Hands must stay out of a gripper's toggle, yet a fitter must reach it without taking off the jaws. The frame to be covered starts at the datum, its rear edge on the clamp's axis, and runs 106.5 mm forward, 84 mm to each side and 54.5 mm up and down. A 98 mm square cylinder stands out behind. The jaws leave through the front and sides from 75.5 mm on, beyond 24 mm from the axis, and are 84 mm high. A 12 mm rod with an 18 mm nut comes out of the front on the axis. One side is taken up by the neck's plate, 71.5 mm long and 10 mm thick. The opposite edge has M5 threads 48.5 mm above the axis, at 7.5 and 61.5 mm. A tray closes the underside from 43.9 mm below the axis. Indoor use, ten a year.

Lifting straight off with the jaws in place means that every opening must run out at the lower edge. The windows for the jaws, the 99 mm gap for the cylinder, the 24 mm slot for the rod and the open side at the neck all do so. The cover ends 0.8 mm above the tray.

At ten a year a mould is out of the question, and this shape with its inner bosses would take several bent and welded sheets. I print it in PA12 with a 4 mm wall. It is 115.5 x 200 x 102 mm, with 5 mm rounds outside on all but the rear edges and 0.5 mm of air over the frame.

Both screws sit on the side away from the neck. There the wall stands 12 mm off the frame, so two solid bosses fill that gap and the screws clamp without bending the skin.

CAD program (build123d, mm):

```python
"""Gripper cover. It lifts off with the jaws in place.

x runs forward along the clamp's axis, and the frame's rear edge, the datum, is at x = 52.5. The neck is toward -y, and z is up.
"""

from build123d import *

CLEAR = {3: 3.4, 4: 4.5, 5: 5.5, 6: 6.6, 8: 9, 10: 11, 12: 13.5}
CLAMP_CYLINDER = dict(bore=80, stroke=20, side=98, length=63.5, holes=77, thread=0, rod=25, out=10, rod_screw=12, rod_thread=20, boss=0, ports=(16, 20))
COVER_REAR, COVER_FRONT, COVER_Y, COVER_Z, COVER_WALL, COVER_R = 48, 163.5, 100, 59, 4, 5
COVER_WINDOW_X, COVER_WINDOW_Y, COVER_WINDOW_Z, COVER_HOLE, COVER_BOSS_W = 128, 24, 43.5, 24, 12
COVER_GAP = 0.4
CHEEK_Y = 84
CHEEK_Z = 42.5
CHEEK_T = 12
CHEEK_MID = CHEEK_Z + CHEEK_T / 2
SIDE_SCREWS = (60, 78, 96, 114)
DOWN = (Align.CENTER, Align.CENTER, Align.MAX)


def level(z):
    return Plane.XY.offset(z)


def drilled(plane, points, d, depth):
    with Locations(plane), Locations(*points):
        Cylinder(d / 2, depth, align=DOWN, mode=Mode.SUBTRACT)


COVER_SCREWS = [(x, CHEEK_MID) for x in SIDE_SCREWS[::3]]
FROM_REAR = (Align.MIN, Align.CENTER, Align.CENTER)
COVER_L, COVER_INNER_Z = COVER_FRONT - COVER_REAR, COVER_Z - COVER_WALL


def cover_shell():
    with BuildPart(mode=Mode.PRIVATE) as shell:
        with Locations((COVER_REAR, 0, 0)):
            Box(COVER_L, 2 * COVER_Y, 2 * COVER_Z, align=FROM_REAR)
        fillet(shell.edges().filter_by_position(Axis.X, COVER_REAR + 1, COVER_FRONT), COVER_R)
        with Locations((COVER_REAR + COVER_WALL, 0, 0)):
            Box(COVER_L - 2 * COVER_WALL, 2 * (COVER_Y - COVER_WALL), 2 * COVER_INNER_Z, align=FROM_REAR, mode=Mode.SUBTRACT)
        with Locations((COVER_REAR, 0, 0)):
            Box(COVER_WALL, CLAMP_CYLINDER["side"] + 1, CLAMP_CYLINDER["side"] + 1, align=FROM_REAR, mode=Mode.SUBTRACT)  # the cylinder's end stands out behind
        with Locations(*[(COVER_WINDOW_X, s * (COVER_WINDOW_Y + COVER_Y / 2), 0) for s in (1, -1)]):
            Box(COVER_L, COVER_Y, 2 * COVER_WINDOW_Z, align=FROM_REAR, mode=Mode.SUBTRACT)  # windows for the jaws
        with Locations((COVER_REAR + COVER_WALL, -COVER_Y, 0)):
            Box(COVER_WINDOW_X - COVER_REAR - COVER_WALL, 2 * COVER_WALL, 2 * COVER_INNER_Z, align=FROM_REAR, mode=Mode.SUBTRACT)  # open toward the neck
    return shell.part


with BuildPart() as piece:
    add(cover_shell())
    split(bisect_by=level(COVER_GAP - COVER_WINDOW_Z), keep=Keep.TOP)
    with BuildSketch(Plane.YZ.offset(COVER_FRONT)):
        with Locations((0, -COVER_Z / 2)):
            SlotCenterToCenter(COVER_Z, COVER_HOLE, rotation=90)
    extrude(amount=-COVER_WALL, mode=Mode.SUBTRACT)
    with Locations(*[(x, CHEEK_Y, COVER_INNER_Z) for x, _ in COVER_SCREWS]):
        Box(COVER_BOSS_W, COVER_Y - COVER_WALL - CHEEK_Y, COVER_INNER_Z - CHEEK_Z + 1, align=(Align.CENTER, Align.MIN, Align.MAX))  # screw bosses
    drilled(Plane.XZ.offset(-CHEEK_Y), COVER_SCREWS, CLEAR[5], COVER_Y - CHEEK_Y)

result = piece.part
```
